Inside a small sealed cup, a round 4 mm cable must be held so that a tug from outside never reaches the soldered board. Your part presses the jacket against a saddle moulded under the cup's roof.

Measure from the saddle's flat face, downward. The cable's axis runs 1.5 mm below it, midway between two 4.4 mm bosses that stand 10.8 mm apart across the cable. Each boss has a 1.85 mm pilot hole, 4.7 mm deep, for a 2.2 × 6.5 tapping screw. The saddle's rib between the bosses bears on the jacket.

A circuit board lies 5.4 mm below the face, so part and screw heads must stay above it. The grip has to come out the same whoever tightens the screws. It is dry in there, up to about 50 °C outside. 5,000 a year.

To make the grip independent of the assembler, the clamp's ears go down solid on the bosses. The squeeze is then set by the channel alone: 3.6 mm wide and 3.3 deep for a 4 mm jacket, about a sixth in height.

The clamp is a small bridge, 15.2 mm long and 4.4 wide. Its ears are 2.3 mm thick, which leaves 4.2 mm of each screw in the saddle, short of the hole's bottom. The arch over the cable is 1.3 mm thick and reaches 4.6 mm down, so 0.8 mm remains above the board. The screw heads end higher.

I mould it in PA6-GF30, which holds its shape under steady squeeze better than plain nylon. It pulls straight from the mould, parted at the face that seats on the saddle, with 4° of draft on its sides. The screw holes are 2.6 mm, clear of the thread.

The model, in CadQuery:

```python
"""Cable clamp. A bridge over the jacket. Its ears go down solid on the saddle, which sets the squeeze."""

import cadquery as cq

TAPPING_CLEAR = 2.6
GRIP_X = 5.4
GRIP_W = 4.4
GRIP_T = 2.3
GRIP_WALL = 1.3
GRIP_DRAFT = 4
GRIP_BORE, GRIP_RISE = 3.6, 1.5  # its channel, 3.6 by 3.3, squeezes the jacket by a sixth

outside = GRIP_BORE / 2 + GRIP_WALL

ears = (
    cq.Workplane("XZ")
    .center(0, -GRIP_T / 2)
    .rect(2 * (GRIP_X + GRIP_W), GRIP_T)
    .extrude(GRIP_W, both=True)
)
bridge = (
    cq.Workplane("XZ")
    .center(0, -GRIP_RISE)
    .circle(outside)
    .extrude(GRIP_W, both=True)
)
channel = (
    cq.Workplane("XZ")
    .center(0, -GRIP_RISE)
    .moveTo(-GRIP_BORE / 2, 2 * outside)
    .lineTo(-GRIP_BORE / 2, 0)
    .threePointArc((0, -GRIP_BORE / 2), (GRIP_BORE / 2, 0))
    .lineTo(GRIP_BORE / 2, 2 * outside)
    .close()
    .extrude(GRIP_W, both=True)
)

clamp = (
    cq.Workplane("XY")
    .slot2D(2 * GRIP_X + GRIP_W, GRIP_W)
    .extrude(-2 * outside, taper=GRIP_DRAFT)
    .intersect(ears.union(bridge).cut(channel))
    .pushPoints([(-GRIP_X, 0), (GRIP_X, 0)])
    .hole(TAPPING_CLEAR)
)

result = clamp
```
